Design the mount for a 12 g range finder that looks straight down from the side of a training drone.

Datum: underside of the propeller guard, midway between two M3 screws 12 mm apart fore and aft; they come up from below into a clamp above the guard. The finder's centre is 32 mm outboard. It measures 54 x 22 x 12 mm, long side outboard, with two M2 threads in its top, 44 mm apart and 6 mm deep.

The guard's rim has its inner face 68 mm outboard and runs from 7 mm below the datum to 11 above. When the drone bumps a wall the rim bends inward, and it must not strike the finder. Cross ribs of the guard lie above the datum at 20 and 44 mm outboard; between the outer one and the rim it is open. Landings put about 3 N on the finder. The need is 400 a year, used outdoors.

Two jobs: hold the finder level, and take the rim's push before the finder does. A plate with a boss that stands out above and below it suits printing, here laser-sintered PA12.

The plate is 26 mm wide and 4 mm thick, flat against the guard's underside. At the screws 19.2 mm of width is left, so 3 N at 32 mm gives 96 / 51 = 2 MPa. Thickness is not set by strength. A window of 34 x 12 mm between the finder's screws saves weight.

At the outer end a round buffer, 20 mm across, stops 0.3 mm short of the rim. It reaches up into the opening between the outer rib and the rim, so it meets the wall over most of its height. The finder ends 9 mm from the rim. A bump therefore goes through buffer and plate to the clamp screws.

The model, in CadQuery:

```python
"""Sensor carrier. The origin is on the floor under the drone's middle, z up: the brief's datum lies at (-65, 0, 83), and outboard is -x."""

import cadquery as cq

PLATE_Z, PLATE_T = 50, 3  # the drone's arm plate, below the guard: height of its underside, and thickness
DECK = PLATE_Z + PLATE_T
STANDOFF_H = 30
GUARD_Z = DECK + STANDOFF_H
M2_CLEAR = 2.4
M3_CLEAR = 3.4
RIM_WALL = 2
WAIST_X = 135
CARRIER_T, CARRIER_W, CARRIER_END, CARRIER_WINDOW = 4, 26, -125.5, (34, 12)
SIDE_WEB_X, SIDE_WEB_W = -65, 9
SADDLE_SCREWS = [(SIDE_WEB_X, -6), (SIDE_WEB_X, 6)]
FINDER_X = -97
FINDER_HOLES = 44

FINDER_SCREWS = [(FINDER_X + side * FINDER_HOLES / 2, 0) for side in (-1, 1)]

root = SIDE_WEB_X + SIDE_WEB_W / 2
window = (
    cq.Workplane("XY", origin=(FINDER_X, 0, GUARD_Z - CARRIER_T))
    .box(*CARRIER_WINDOW, CARRIER_T, centered=(True, True, False))
    .edges("|Z")
    .fillet(2)
)
carrier = (
    cq.Workplane("XY", origin=(CARRIER_END - 4, 0, GUARD_Z - CARRIER_T))
    .box(root - CARRIER_END + 4, CARRIER_W, CARRIER_T, centered=(False, True, False))
    .edges("|Z")
    .fillet(3)
    .faces(">Z")
    .workplane(origin=(0, 0, GUARD_Z))
    .pushPoints(SADDLE_SCREWS)
    .hole(M3_CLEAR)
    .pushPoints(FINDER_SCREWS)
    .hole(M2_CLEAR)
    .cut(window)
)

# A round buffer meets the rim before the range finder does
buffer = (
    cq.Workplane("YZ", origin=(-WAIST_X + RIM_WALL + 0.3, 0, GUARD_Z - 3))
    .circle(10)
    .extrude(CARRIER_END + WAIST_X - RIM_WALL - 0.3)
)

result = carrier.union(buffer)
```
